The front landing legs of a 132 kg spraying drone are tubes that must come off the frame for service. This piece holds a leg's upper end under the frame.

- The frame offers a flat face with two M6 threads, 14 mm deep and 50 mm apart. The datum is midway between them.
- The leg is a 28 mm tube with a 1.5 mm wall. Its axis passes through the datum, 10.4° off the face's normal, and leans square to the line of the threads.
- The tube ends 24 mm from the datum along its axis. It has a 5.5 mm cross hole at 58 mm, parallel to the line of the threads.
- In a hard landing 650 N pushes up on the skid, as much as 195 mm to the side of the datum.
- Mud, fertiliser and hosing.
- One piece should serve both sides of the aircraft: 40,000 a year.

The leg leans but the frame's face is flat, so the angle has to be built into this piece. Die casting in A380 gives it for nothing: the die opens along the leg, and the parting follows the slanted foot.

The socket reaches 76 mm down the leg and grips 52 mm of tube. Its bore opens from 28.1 to 29.1 mm, which is the core's draft and also helps the tube in. The tube's end stands on a 4 mm floor, so landing force goes into the casting and not through the cross bolt. Above that floor the piece is hollow to keep the wall even.

The worst landing bends the root with 650 × 0.195 = 127 N m. With 37.4 mm outside and 28.1 inside, the stress is 127,000 / 3,500 = 36 MPa, far below A380's yield of about 160. But a sharp corner between socket and foot would lie just where this bending is worst, and a die casting tends to crack there. So a 1 mm fillet runs round the corner; the 10 mm heads of the M6 screws stand 1.3 mm off the socket and leave room for it. The foot is 8 mm thick and symmetrical about the plane of the lean, so one casting fits left and right.

CAD program (CadQuery, mm):

```python
"""Front leg socket."""

import math
import cadquery as cq

CLEAR = {3: 3.4, 4: 4.5, 5: 5.5, 6: 6.6, 8: 9}
FRAME_ORIGIN, FRAME_SLOPE = (0, 18, 306), 23
SKID_D = 28
SOCKET_DEPTH = 76
FOOT_T = 8
ROOT_BLEND = 1                                # inside corner between foot and socket; the screw heads stand 1.3 off
FOOT_SCREW = 25
SKID_END = (280, 828, 135)
LEG_TOP = (206, 648, -38)                     # in the frame's own axes
FRAME = cq.Location(FRAME_ORIGIN, (1, 0, 0), FRAME_SLOPE)
FOOT_SCREWS = [(0, FOOT_SCREW), (0, -FOOT_SCREW)]
LEG_START, LEG_BOLT = 24, 58


def tan(degrees):
    return math.tan(math.radians(degrees))


# angle between the leg and the normal of the frame's flat face
skid_end = (FRAME.inverse * cq.Location(SKID_END)).toTuple()[0]
leg = cq.Vector(*skid_end) - cq.Vector(*LEG_TOP)
lean = math.degrees(leg.getAngle(cq.Vector(0, 0, -1)))

# z runs down the leg; the foot lies aslant under the frame's flat face
slant, r = cq.Plane.XY().rotated((0, -lean, 0)), SKID_D / 2

foot_outline = (
    cq.Sketch()
    .polygon([
        (-21, -12), (-8, -FOOT_SCREW - 8), (8, -FOOT_SCREW - 8), (21, -12),
        (21, 12), (8, FOOT_SCREW + 8), (-8, FOOT_SCREW + 8), (-21, 12), (-21, -12),
    ])
    .vertices("<X or >X").fillet(10)
    .reset()
    .vertices("<Y or >Y").fillet(7)
    .reset()
)
foot = (
    cq.Workplane("XY", origin=(0, 0, -40))
    .placeSketch(foot_outline)
    .extrude(80, taper=1)
    .intersect(cq.Workplane(slant).box(120, 120, FOOT_T, centered=(True, True, False)))
)

post = (
    cq.Workplane("XY", origin=(0, 0, -30))
    .circle(r + 5.25)
    .extrude(SOCKET_DEPTH + 30, taper=0.8)
    .intersect(cq.Workplane(slant).box(198, 120, 200, centered=(True, True, False)))
)

# the socket's root: the edge on the foot's face that lies within the socket's girth
girth = r + 5.5
socket = (
    foot.union(post)
    .edges(cq.selectors.BoxSelector((-girth, -girth, 1), (girth, girth, 15), boundingbox=True))
    .fillet(ROOT_BLEND)
)

leg_bore = (
    cq.Workplane("XZ")
    .polyline([
        (0, LEG_START), (r + 0.05, LEG_START), (r + 0.55, SOCKET_DEPTH - 1),
        (r + 1.3, SOCKET_DEPTH), (0, SOCKET_DEPTH),
    ])
    .close()
    .revolve(360, (0, 0, 0), (0, 1, 0))
)
foot_hollow = (
    cq.Workplane("XY", origin=(0, 0, -30))
    .circle(r + 0.75)
    .extrude(LEG_START - 4 + 30, taper=1)
)
leg_bolt = (
    cq.Workplane("XZ", origin=(0, 0, LEG_BOLT))
    .circle(CLEAR[5] / 2)
    .extrude(22, both=True)
)
foot_screws = (
    cq.Workplane(slant)
    .workplane(offset=-1)
    .pushPoints(FOOT_SCREWS)
    .circle(CLEAR[6] / 2)
    .extrude(FOOT_T + 2)
)

result = socket.cut(leg_bore).cut(foot_hollow).cut(leg_bolt).cut(foot_screws)
```
